A spring-loaded arm presses a rail robot's drive wheel up against the rail; this is its side plate without the motor, 100 a year. Take the pivot as datum: a pressed-in plastic bush of 14 mm on a fixed pin. The wheel's shaft runs 52 mm ahead and 23 below, in a 12 x 28 x 8 ball bearing fitted from the wheel's side. A cross-bar, 13 mm high, is held by two M5 screws 101 and 113 mm ahead and 17.5 below; springs push it up with 170 N on this plate, at 103 mm. The wheel returns about 300 N. The rail's underside is 17 mm above the pivot, a base plate 72 mm below, and 36 mm are free outward from the bearing's inner face. At the dock a charging plate hangs 3 mm below the rail and reaches over the inner 2 mm of this plate's thickness. The arm swings about 4 degrees down, and about 4 degrees up once the treads have worn, in dust and damp.

The bearing decides the thickness: 8 mm of seat plus a 2 mm lip to hold the outer ring make a 10 mm plate. Strength hardly matters. At the bearing the springs bend the plate with 170 N × 51 mm = 8.7 N m, and there it is 50 mm high.

It is milled from 6061-T6 plate in two set-ups and anodised. The bearing's seat is cut from the wheel's side. From the other side come the counterbores for the two M5 heads and the lead-in for the bush.

The outline follows the three loaded places: full height round the bearing, then a taper to 13 mm at the cross-bar's far end, flush with its underside. The top edge stays 11 mm above the pivot, which leaves 6 mm to the rail and 3 mm to the charging plate. With the arm fully up on worn treads its highest point comes to 13 mm, which leaves 4 mm and 1 mm. Most corners are rounded by 8 mm. Only the hollow one under the cross-bar needs it, so that a stout cutter can go round in one pass.

The part in CadQuery (millimetres):

```python
"""Arm plate, drawn flat: x counts from the wheel's shaft and y from the robot's belly, so the pivot lies at (-52, 186); z = 0 is the face toward the wheel."""

import cadquery as cq

CLEAR = {3: 3.4, 4: 4.5, 5: 5.5, 6: 6.6, 8: 9, 10: 11}
COUNTERBORE = {4: 8, 5: 9.5}
LEAD_IN = 0.5
RAIL_Z = 203
BEARING_LIP = 24
WHEEL_BEARING = (12, 28, 8)
DRIVE_D = 80
DRIVE_Z = RAIL_Z - DRIVE_D / 2
PIVOT = (-52, 186)
BUSH_D = 14
ARM_T = 10
BRIDGE_X, BRIDGE_Z = (43, 67), (162, 175)
BRIDGE_SCREWS = [(x, sum(BRIDGE_Z) / 2) for x in (49, 61)]

ARM_NOSE = [(BRIDGE_X[1] + 2, BRIDGE_Z[1]), (-25, PIVOT[1] + 11), (PIVOT[0] - 11, PIVOT[1] + 11), (PIVOT[0] - 11, 178), (-14, 141)]


def make_arm_plate():
    corners = ARM_NOSE + [(18, 141), (52, BRIDGE_Z[0]), (BRIDGE_X[1] + 2, BRIDGE_Z[0])]
    plate = (
        cq.Workplane("XY")
        .polyline(corners)
        .close()
        .extrude(ARM_T)
        .edges("|Z and (not >X)")
        .fillet(8)
        .edges("|Z and >X")
        .fillet(5)
    )

    plate = (
        plate.faces(">Z")
        .workplane(origin=(0, 0, ARM_T))
        .pushPoints(BRIDGE_SCREWS)
        .cboreHole(CLEAR[5], COUNTERBORE[5], 5 + 0.5)
        .pushPoints([PIVOT])
        .hole(BUSH_D)
        .pushPoints([(0, DRIVE_Z)])
        .hole(BEARING_LIP)
    )

    bearing = cq.Workplane("XY").center(0, DRIVE_Z).circle(WHEEL_BEARING[1] / 2).extrude(WHEEL_BEARING[2])
    plate = plate.cut(bearing)

    # Lead-ins of the bearing seat and the bush bore
    plate = plate.edges(cq.selectors.NearestToPointSelector((0, DRIVE_Z, 0))).chamfer(LEAD_IN)
    return plate.edges(cq.selectors.NearestToPointSelector((*PIVOT, ARM_T))).chamfer(LEAD_IN)


result = make_arm_plate()
```
